If the gantry of a wafer stage runs away forward, a hydraulic buffer on each side must meet a fixed stop on top of a steel guide rail, 85 mm wide, and pushes on it with 5.4 kN. Measured from the rail's upper inner edge, the buffer's 10 mm rod arrives 22 mm inward and 4 mm below, and must be met 50 mm behind the rail's middle; air pads pass 13 mm below that edge, a saddle 18 mm above it, and the saddle's magnet rib 63 mm outward. An encoder scale on the rail ends 40 mm in front of the middle and a limit flag begins 58 mm behind it; right and left rails together need 24 stops a year.

The buffer arrives beside the rail, not over it, so the stop reaches 38 mm inward and hooks 12 mm down over the edge. That covers the whole rod and leaves 1 mm to the pads below.

Two M10 screws stand on the rail's centre line, 64.5 mm from the push, which twists the dog with 5.4 kN x 64.5 mm = 348 Nm. Screws 36 mm apart would each take 9.7 kN sideways from that. With the hook bearing on the rail's flank, 48 mm from the rear screw, it falls to 7.3 kN. The push is only 4 mm below the seat, so it hardly tips the dog.

Over the rail the dog is 15 mm thick with sunk screw heads, 3 mm under the saddle. Mild steel is enough: the rod presses with 5400 N / (π x 5²) = 69 MPa. The dog is milled and nickel plated, and alike front and rear, so it fits both rails.

The model, in OpenSCAD:

```openscad
// Stop dog. Hooks over a guide rail's edge, and meets the gantry's buffer at the end of the forward run.
// Drawn for the right rail, with x outward and y to the rear. The origin lies on the rail's top, on its centre line and 20 behind its middle;
// the rail's upper inner edge is at x = -42.5. The sizes below count x from the stage's middle, y from the rail's middle and heights from its foot.

$fn = 96;
eps = 0.01;

RAIL_X = [655, 740];
RAIL_H = 125;
// on each guide rail; guide pads pass under it and the saddle over it
DOG_X = [617, 712];
DOG_Y = [-10, 50];
DOG_H = [113, 140];

// M10 screws into the rail
SCREW_CLEAR = 11;
SCREW_SINK = 18;
SCREW_GRIP = 5;  // what lies under a head
SCREW_SUNK = 10;
SCREW_PITCH = 36;

function mid(pair) = (pair[0] + pair[1]) / 2;
function span(pair) = pair[1] - pair[0];

module block(x, y, z) {
    translate([x[0], y[0], z[0]])
        cube([span(x), span(y), span(z)]);
}

// The holes in the piece under the heads, from the joint's face up.
module screw_clear() {
    translate([0, 0, -eps])
        cylinder(d = SCREW_CLEAR, h = SCREW_GRIP + 2 * eps);
    translate([0, 0, SCREW_GRIP])
        cylinder(d = SCREW_SINK, h = SCREW_SUNK + eps);
}

difference() {
    translate([-mid(RAIL_X), -mid(DOG_Y), -RAIL_H])
        difference() {
            block(DOG_X, DOG_Y, DOG_H);
            block(RAIL_X, [DOG_Y[0] - eps, DOG_Y[1] + eps], [0, RAIL_H]);
        }
    for (side = [-1, 1])
        translate([0, side * SCREW_PITCH / 2, 0])
            screw_clear();
}
```
